- A badge for the chest of a small green robot. This customer wants a black flame that reads from across a desk.
- It goes on a flat, upright printed face. The usable area runs 14.8 mm to each side of the middle, and from 20 to 78 mm above the wheel axle.
- Other customers will want other badges, so changing the design must cost no tooling. This one: 50 a year at most.
- It carries no load. In a fall the wheels and head keep the chest off the floor.
- Indoors, no paint.

With no load to carry, the outline is what matters. The flame is drawn as four runs of smooth curve and one straight side that meet at points, with a deep hollow open to the top so that the green chest shows through between the tongues. It is about 20.5 mm wide and 28 mm high, which fills most of the chest's width and stays on the flat.

The points are rounded to 0.5 mm, because a printed line of plastic can't follow a sharper tip.

The plate is 1.6 mm thick, eight layers of 0.2 mm: enough to cast an edge and to handle while gluing. It prints flat on the face that is glued, in black PETG. Another customer's badge is only another outline.

CAD program (FreeCAD, mm):

```python
"""Chest emblem."""

import FreeCAD as App
import Part
from FreeCAD import Vector

EMBLEM_T, EMBLEM_TIP = 1.6, 0.5
EMBLEM_RUNS = [
    [(-10.5, 26.4), (-7.4, 29.8), (-4.4, 32.7), (-1.5, 34), (3, 34.4), (7, 36.2), (9.5, 39.5), (10, 44), (9.2, 48), (7.3, 51.6)],
    [(7.3, 51.6), (5.8, 49.4), (3.5, 49), (1.8, 50.5), (2.2, 52.5), (4, 54.2)],
    [(4, 54.2), (1, 55.2), (-2, 54), (-2.8, 51), (-1.2, 47.5), (-0.2, 45), (-1.2, 42.7), (-4, 41.7), (-6.6, 42.6), (-7.4, 45), (-6.8, 49.6)],
    [(-6.8, 49.6), (-9.6, 47), (-10.5, 43)],
]


def tip_arc(before, after, radius):
    """Arc rounding the left-hand corner from one curve to the next, with its parameter on each."""
    up = Vector(0, 0, 1)
    u, v = before.LastParameter, after.FirstParameter
    for _ in range(20):
        # cross the two tangents, moved inward by the radius, to close in on the centre
        p, t = before.getD1(u)
        q, w = after.getD1(v)
        t.normalize()
        w.normalize()
        p = p + up.cross(t) * radius
        q = q + up.cross(w) * radius
        centre = p + t * ((q - p).cross(w).z / t.cross(w).z)
        u, v = before.parameter(centre), after.parameter(centre)
    start, end = before.value(u), after.value(v)
    outward = (start - centre) + (end - centre)
    outward.normalize()
    return Part.Arc(start, centre + outward * radius, end), u, v


curves = []
for run in EMBLEM_RUNS:
    spline = Part.BSplineCurve()
    spline.interpolate([Vector(x, y, 0) for x, y in run])
    curves.append(spline)
curves.append(Part.LineSegment(Vector(*EMBLEM_RUNS[-1][-1], 0), Vector(*EMBLEM_RUNS[0][0], 0)))

# round the tip at the start of each run
spans = [[c.FirstParameter, c.LastParameter] for c in curves]
tips = []
for i in range(len(EMBLEM_RUNS)):
    arc, u, v = tip_arc(curves[i - 1], curves[i], EMBLEM_TIP)
    spans[i - 1][1] = u
    spans[i][0] = v
    tips.append(arc)

edges = []
for i, curve in enumerate(curves):
    if i < len(tips):
        edges.append(tips[i].toShape())
    edges.append(curve.toShape(*spans[i]))

flame = Part.Face(Part.Wire(edges))
emblem = flame.extrude(Vector(0, 0, EMBLEM_T))

result = emblem
Part.show(result)
```
